The front wheels of a toy rover roll freely; nothing drives them. The tread radius should be close to 12.6 mm, to match the driven wheels.

Distances are from the end face of the leg, along the axle.
- Axle: split plastic pin, 5 mm diameter. Its two barbs catch at 6.7 mm and stand out 0.42 mm on each side. The wheel is pushed on by hand.
- Tread: five self-adhesive foam pads, each 1.5 mm thick, 10.8 mm wide and covering 64°. In the middle of one long edge, each has a notch 3.2 mm deep that narrows from 2.4 to 1.6 mm. A child sticks them on and needs a guide.
- The next wheel, with a 12.8 mm outer radius, can come as near as 27.5 mm, centre to centre.
- Nothing may reach beyond 21 mm.

Load is 0.4 N. Keep it light. 200,000 a year.

A hollow cup, moulded in ABS, keeps the wheel light. The drum tapers by 3° so that it leaves the mould, and its mean radius of 11.06 mm plus 1.5 mm of foam gives 12.56 mm. At the wide end the tread reaches 12.84 mm, which leaves 1.8 mm to the next wheel at its nearest.

Five raised keys fit the pads' notches and show where each pad goes. Low ribs mark the gaps between pads. A rim at the open end stops the pads from sliding outward but stays below the tread, at 12.35 mm.

The hub runs from 0.2 to 6.5 mm, with 0.2 mm of play at each end. Its 5.2 mm bore turns freely on the pin, and a 0.5 mm chamfer squeezes the barbs together as the wheel is pushed on. Three pairs of ribs stiffen the cup inside. The wheel ends 14 mm out, well within the limit.

The model, in CadQuery:

```python
"""Front wheel. z runs outward along the axle; the end face of the leg is at z = 1."""

import math
import cadquery as cq

WALL = 1.3
PLAY = 0.2  # running fits and end play
SNAP_D = 5
CONE_Y = 24
WHEEL_Y, WHEEL_L, WHEEL_RIM_D, WHEEL_DRUM, WHEEL_DRUM_R, WHEEL_TAPER, WHEEL_HUB_L = 23, 15, 24.7, (2.8, 13.8), 11.35, 3, 7.5
WHEEL_RIB_PAIRS = 3
WHEEL_RIB_GAP = 3
PADS = 5
PAD_NOTCH = (2.4, 1.6, 3.2)


def slope(angle):
    return math.tan(math.radians(angle))


def oblong(x0, x1, y0, y1, z):
    return cq.Wire.makePolygon([cq.Vector(x, y, z) for x, y in ((x0, y0), (x1, y0), (x1, y1), (x0, y1))], close=True)


def turned(profile):
    """Revolves (radius, height) corners about the z axis."""
    return cq.Workplane("XZ").polyline(profile).close().revolve(360, (0, 0, 0), (0, 1, 0))


def bore(d, z0, z1, lead):
    """A hole from its mouth at z0 to z1."""
    return turned([(0, z0), (d / 2 + lead, z0), (d / 2, z0 + lead), (d / 2, z1), (0, z1)])


def add_around(body, tool, count, start=0):
    for i in range(count):
        body = body.union(tool.rotate((0, 0, 0), (0, 0, 1), start + i * 360 / count))
    return body


def wheel_shell():
    """The cup that all six wheels share: a tapered drum with a rim, ribs and keys for the pads, three pairs of ribs inside."""
    (z0, z1), rim = WHEEL_DRUM, WHEEL_RIM_D / 2
    r0, floor = WHEEL_DRUM_R - (z1 - z0) * slope(WHEEL_TAPER), z0 + WALL
    outside = cq.Workplane(obj=cq.Solid.makeLoft(
        [oblong(r - 0.5, r + 0.9, -w, w, z) for r, w, z in ((r0, 0.45, z0 + 0.3), (WHEEL_DRUM_R, 0.58, z1))]
    ))
    key = cq.Workplane(obj=cq.Solid.makeLoft(
        [
            oblong(WHEEL_DRUM_R - 0.6, WHEEL_DRUM_R + h, -w / 2 + 0.15, w / 2 - 0.15, z)
            for h, w, z in ((0.7, PAD_NOTCH[1], z1 - PAD_NOTCH[2] + 0.1), (0.9, PAD_NOTCH[0], z1))
        ]
    ))
    shell = turned([(0, z0), (r0, z0), (WHEEL_DRUM_R, z1), (rim, z1), (rim, z1 + 0.6), (rim - 0.7, WHEEL_L), (10.3, WHEEL_L), (10.1, z1), (8.7, floor), (4.9, floor), (4.7, WHEEL_HUB_L), (0, WHEEL_HUB_L)])
    shell = add_around(shell, outside, PADS, 180 / PADS)
    shell = add_around(shell, key, PADS)
    for y in (-WHEEL_RIB_GAP / 2, WHEEL_RIB_GAP / 2):
        rib = cq.Workplane(obj=cq.Solid.makeLoft(
            [
                oblong(r, outer, y - w, y + w, z)
                for r, outer, w, z in ((6, 9.2, 0.58, floor - 0.2), (9.2, 10.6, 0.45, WHEEL_L - 0.3))
            ]
        ))
        shell = add_around(shell, rib, WHEEL_RIB_PAIRS, 180 / PADS)
    return shell


face = CONE_Y + PLAY - WHEEL_Y
result = (
    wheel_shell()
    .union(turned([(0, face), (8.8, face), (9.8, WHEEL_DRUM[0]), (0, WHEEL_DRUM[0])]))
    .cut(turned([(4.2, face), (7.4, face), (7.3, WHEEL_DRUM[0]), (4.3, WHEEL_DRUM[0])]))
    .cut(bore(SNAP_D + PLAY, face, WHEEL_HUB_L, lead=0.5))
)
```
